This part closes the top of a spraying drone's centre frame and ties its four arms together. We need 100 a year.

Measure from the centre, with the arms at 45, 135, 225 and 315 degrees. Each arm root has four M4 threads, at 117 and 150 mm along the arm and 18 mm to either side. Six more M4 threads stand at (±118.8, ±46.7) and (0, ±118.8) mm. At full thrust each arm pushes inward with 1.2 kN, level with the threads' mouths.

Electronics below, within a 150 mm circle, must be reachable from above. On top sit two modules of up to 54 x 34 mm, centred at (±106, 0) with their long sides along y, and a 24 mm round foot at (0, 102). The canopy leaves 138 mm from the centre to the flat sides and 168 mm towards the arms. Expect damp and vibration.

The load lies in the plane, so a flat sheet does the job. Phenolic laminate, 3 mm thick, stands damp and is routed in one set-up with no tool to pay for.

Each arm's 1.2 kN is shared by four screws. That is 300 N on 4 x 3 mm, or 25 MPa in bearing. The 22 holes are 4.3 mm, a fine clearance, so that the screws share the load.

The outline is a 274 mm square with its corners cut square to the arms, 163 mm from the centre. It stays inside the canopy and keeps material outside the outer screws.

A 178 mm round opening gives access to the electronics. It leaves 27 mm between its edge and the nearest screw holes, and its edge just meets the inner side of a 34 mm wide module at 89 mm. It also saves about 0.1 kg. A round opening has no corners where a crack could start.

CAD program (OpenSCAD, mm):

```openscad
// Upper plate.

$fn = 96;

ARM_ANGLES = [45, 135, 225, 315];
SHELL_CORNER = 12;
PLATE_HALF = 137;
PLATE_DIAGONAL = 163;
PLATE_T = 3;
HATCH_D = 178;  // opening in the upper plate
PILLAR_R = [117, 150];
PILLAR_Y = 18;
PLATE_HOLE = 4.3;
LEG_Y = 70;
eps = 0.01;

module hole(points, d, depth) {
    for (p = points)
        translate([p[0], p[1], -eps])
            cylinder(d = d, h = depth + 2 * eps);
}

// A square with its corners cut square to the arms.
module octagon(half, diagonal, radius) {
    offset(r = radius)
        offset(delta = -radius)
            intersection() {
                square(2 * half, center = true);
                rotate(45) square(2 * diagonal, center = true);
            }
}

PILLARS = [for (a = ARM_ANGLES, r = PILLAR_R, y = [-PILLAR_Y, PILLAR_Y])
    [r * cos(a) - y * sin(a), r * sin(a) + y * cos(a)]];
POST_R = (PILLAR_R[1] + PILLAR_Y) / sqrt(2);
OUTER_BOLT_Y = (PILLAR_R[1] - PILLAR_Y) / sqrt(2);
POST_SIDE = 2 * LEG_Y - OUTER_BOLT_Y;
POSTS = concat(
    [for (x = [1, -1], y = [1, -1]) [x * POST_R, y * POST_SIDE]],
    [[0, POST_R], [0, -POST_R]]
);
FRAME_BOLTS = concat(PILLARS, POSTS);

difference() {
    linear_extrude(PLATE_T)
        octagon(PLATE_HALF, PLATE_DIAGONAL, SHELL_CORNER);
    hole(FRAME_BOLTS, PLATE_HOLE, PLATE_T);
    hole([[0, 0]], HATCH_D, PLATE_T, $fn = 360);
}
```
